Please design the lower edge of a floor robot's bumper. It is fitted from below and traps the bumper on the chassis.

Heights are from the floor, radii and angles from the body's centre and its front. The bumper above is a half ring, 176.5 mm in outer radius, with its foot at 23 mm. Its ends run straight on to 10 mm behind the centre. It has holes for 2.2 mm screws at radius 171, at ±13.6°, ±28.7°, ±57° and ±86°.

The chassis floor lies between 20 and 23 mm, with its edge at radius 163.5. Two V-shaped windows in it point forward, with 45° flanks, to guide the bumper; their tips have a radius of 1.6 mm about x ±156.3, y −22, where y runs to the rear. The cover below leaves supports at 18 mm, radius 161, at ±36° and ±82°.

The bumper moves 4 mm back and 2.5 mm sideways. Springs push it forward with 3 N; knocks come from any side. 200,000 a year.

The strip takes scrapes and knocks and continues the bumper's face, so it is moulded in ABS. It is an L-shaped half ring: a floor 2.4 mm thick and an outer wall about 2 mm thick, from 16 mm up to the bumper's foot. Its inner edge is at radius 168.3, which leaves 4.8 mm to the chassis for the 4 mm of travel. Fully round bosses, 7 mm wide, would reach in to radius 167.5 and leave only 4 mm. That is just enough for a push from straight ahead, but an oblique knock can move the bumper 4 mm back and 2.5 mm sideways at once, 4.7 mm in all, and the bosses at ±28.7° would then hit the edge of the chassis floor 0.7 mm too early. So the bosses are cut off at radius 168.4, which leaves them 4.9 mm, and the recesses for the screw heads are open on that side, where only 0.35 mm of wall would remain.

Four tabs, 1.8 mm thick, reach under the chassis floor with 0.1 mm of play on each side, so the bumper slides without dropping. The two rear tabs carry 3 mm pegs that stand up in the V windows. The springs hold the pegs in the tips; a sideways knock makes them climb a flank, and the bumper moves back.

Eight bosses rise to the bumper. The screw heads are sunk 2 mm, so they don't touch thresholds.

CAD program (CadQuery, mm):

```python
"""Bumper strip."""

import math
import cadquery as cq

DRAFT = 0.6
SLOPE = math.tan(math.radians(DRAFT))
SMALL_CLEAR = 2.5
SIDES = (1, -1)
DECK = 23
BUMPER_R = 175.4
BEAD_R = 176.5
BUMPER_FOOT = 23
STRIP_FOOT = 16
STRIP_IN = 168.3
BUMPER_END = 10
STRIP_SCREW_R, STRIP_SCREWS = 171, [s * a for a in (13.6, 28.7, 57, 86) for s in SIDES]
GUIDE_X, GUIDE_Y, TAB_A, TAB_Z = 156.3, -22, 36, (18.1, 19.9)
GUIDE_D = 3


def polar(r, a):
    """The point at r, a degrees from the front toward the left."""
    return r * math.sin(math.radians(a)), -r * math.cos(math.radians(a))


def discs(d, points, z0, z1, draft=DRAFT):
    """Round blocks, true at z0 and narrowing to z1 by the draft."""
    return cq.Workplane("XY", origin=(0, 0, z0)).pushPoints(points).circle(d / 2).extrude(z1 - z0, taper=draft)


def sector(r0, r1, a0, a1, z0, z1):
    mid = (a0 + a1) / 2
    return (
        cq.Workplane("XY", origin=(0, 0, z0))
        .moveTo(*polar(r1, a0))
        .threePointArc(polar(r1, mid), polar(r1, a1))
        .lineTo(*polar(r0, a1))
        .threePointArc(polar(r0, mid), polar(r0, a0))
        .close()
        .extrude(z1 - z0)
    )


def half_ring(profile):
    """The bumper's sweep: round the front, then straight on to its ends."""
    reach = 90 - DRAFT
    plane = cq.Plane(origin=(0, 0, 0), xDir=(*polar(1, reach), 0), normal=(*polar(1, reach - 90), 0))
    ring = cq.Workplane(plane).placeSketch(profile).revolve(2 * reach, (0, 0, 0), (0, -1, 0))
    tail = cq.Workplane(plane).placeSketch(profile).extrude(-(BUMPER_END + BUMPER_R * SLOPE))
    return ring.union(tail).union(tail.mirror("YZ"))


bosses = [polar(STRIP_SCREW_R, a) for a in STRIP_SCREWS]

profile = (
    cq.Sketch()
    .polygon([
        (STRIP_IN, STRIP_FOOT),
        (BEAD_R - 0.3, STRIP_FOOT),
        (BEAD_R, BUMPER_FOOT),
        (BEAD_R - 2.1, BUMPER_FOOT),
        (BEAD_R - 2.4, STRIP_FOOT + 2.4),
        (STRIP_IN, STRIP_FOOT + 2.4),
        (STRIP_IN, STRIP_FOOT),
    ])
    .vertices(cq.selectors.NearestToPointSelector((BEAD_R - 0.3, STRIP_FOOT, 0)))
    .fillet(3.6)
    .reset()
    .vertices(cq.selectors.NearestToPointSelector((BEAD_R - 2.4, STRIP_FOOT + 2.4, 0)))
    .fillet(1.2)
    .reset()
)

ends = (
    cq.Workplane("YZ")
    .polyline([
        (BUMPER_END, BUMPER_FOOT),
        (BUMPER_END - (BUMPER_FOOT - STRIP_FOOT) * SLOPE, STRIP_FOOT),
        (30, STRIP_FOOT),
        (30, BUMPER_FOOT),
    ])
    .close()
    .extrude(200, both=True)
)

strip = (
    discs(7, bosses, TAB_Z[0], BUMPER_FOOT)
    .cut(discs(2 * STRIP_IN + 0.2, [(0, 0)], STRIP_FOOT, BUMPER_FOOT, -DRAFT))  # fully round bosses would hit the chassis floor in an oblique knock
    .union(half_ring(profile))
    .cut(ends)
)

for s in SIDES:  # tabs under the chassis; their pegs guide the bumper and hold it against its springs
    for a, inner in ((TAB_A, 159), (82, GUIDE_X - 0.5)):
        span = sorted((s * (a - 5.2), s * (a + 1.8)))
        strip = strip.union(sector(STRIP_IN + 0.1, STRIP_IN + 2, *span, STRIP_FOOT + 2, TAB_Z[1]))
        strip = strip.union(sector(inner, STRIP_IN + 1, *span, *TAB_Z))
    strip = strip.union(discs(GUIDE_D, [(s * GUIDE_X, GUIDE_Y)], TAB_Z[1], DECK))

strip = strip.cut(discs(4.7, bosses, STRIP_FOOT - 0.5, STRIP_FOOT + 2, 1.5))
for a in STRIP_SCREWS:  # opens the heads' recesses inward, where the wall would be too thin
    strip = strip.cut(sector(STRIP_IN - 1, STRIP_SCREW_R, a - 0.7, a + 0.7, STRIP_FOOT - 0.5, STRIP_FOOT + 2))
strip = strip.cut(discs(SMALL_CLEAR, bosses, STRIP_FOOT + 2, BUMPER_FOOT, -1))

result = strip
```
